- Needed: 60,000 a year, one per rail carriage.
- Purpose: when the carriage is off its rail, keep the two upper rows of 3 mm balls from dropping into the empty slot. On the rail it must touch neither rail nor balls.
- Datum: x from the rail's centre plane, y up from the carriage's underside.
- Ball centres: x ±7.25, y 9.9. The body's raceway edge, which holds each ball's other side, is at x ±7.75, y 8.39.
- Slot in the body: roof at y 12, walls at x ±7, corner radius 0.5, length 27 mm.
- Rail top: y 10.
- A cap closes each end of the slot. Each has a seat 6.96 wide, 0.76 high and 2.1 deep, centred at x 0, y 11.5.
- Load: the balls' weight and handling knocks only.
- Temperature: -10 to +80 °C, in grease.

Nothing here carries working load, but off the rail the balls rest on it, so I mould the strip in acetal.

It fills the space over the rail from y 10.25 to 11.9: 0.25 mm off the rail and 0.1 mm under the roof. At 13 mm wide it clears the slot's walls by 0.5 mm a side and stays out of the corner radii.

Hollows of 1.6 mm radius along both edges keep 0.1 mm from the balls. They end in a lip at x ±5.69. From there to the raceway's edge is 2.77 mm, 0.23 mm less than a ball, so the ball stays in.

The strip is 26.6 mm long. Acetal grows about 0.18 mm up to 80 °C, and 0.4 mm is free. A tab at each end, 7 × 0.8 mm, is 0.04 mm tight in the cap's seat and takes out the play; its tip is chamfered to enter.

The mould parts just under the flat top, and the gate is hidden at the end of a tab.

The model, in build123d:

```python
"""Upper retainer."""

from math import cos, radians, sin
from build123d import *

RAIL_H = 14.3
BED_GAP = 4.3
RAIL_TOP = RAIL_H - BED_GAP
RAIL_GAP = 0.25  # between the rail and the caps and retainers
SEAT_D = 3.2
ROW_X, ROW_MID, ROW_RISE = 7.25, 7.6, 2.3
CONTACT = 45
BODY_L = 27
SLOT_H = 12
PLAY = 0.1  # under the slot's roof; twice this at each end of the strip
LEAD = 0.25
RETAINER_W, TAB_L, TAB_T, UPPER_TAB_W = 13, 2, 0.8, 7
STRIP_L = BODY_L - 4 * PLAY  # room to grow at 80 C
UPPER_TOP = SLOT_H - PLAY
LOOPS = [(side, level) for side in (1, -1) for level in (1, -1)]


def rows(shift=0):
    """The four rows of loaded balls, shifted outward along their lines of contact."""
    return [(side * (ROW_X + shift * cos(radians(CONTACT))), ROW_MID + level * (ROW_RISE + shift * sin(radians(CONTACT)))) for side, level in LOOPS]


def lead_in(strip):
    """Chamfers the two far ends of a strip."""
    ends = strip.edges().group_by(Axis.Z)
    chamfer(ends[0] + ends[-1], LEAD)


with BuildPart() as retainer:
    with BuildSketch():
        with Locations((0, UPPER_TOP)):
            Rectangle(RETAINER_W, UPPER_TOP - RAIL_TOP - RAIL_GAP, align=(Align.CENTER, Align.MAX))
        with Locations(rows()):
            Circle(SEAT_D / 2, mode=Mode.SUBTRACT)
    extrude(amount=STRIP_L / 2, both=True)
    with Locations((0, UPPER_TOP - TAB_T / 2)):
        Box(UPPER_TAB_W, TAB_T, STRIP_L + 2 * TAB_L)
    lead_in(retainer)

result = retainer.part
```
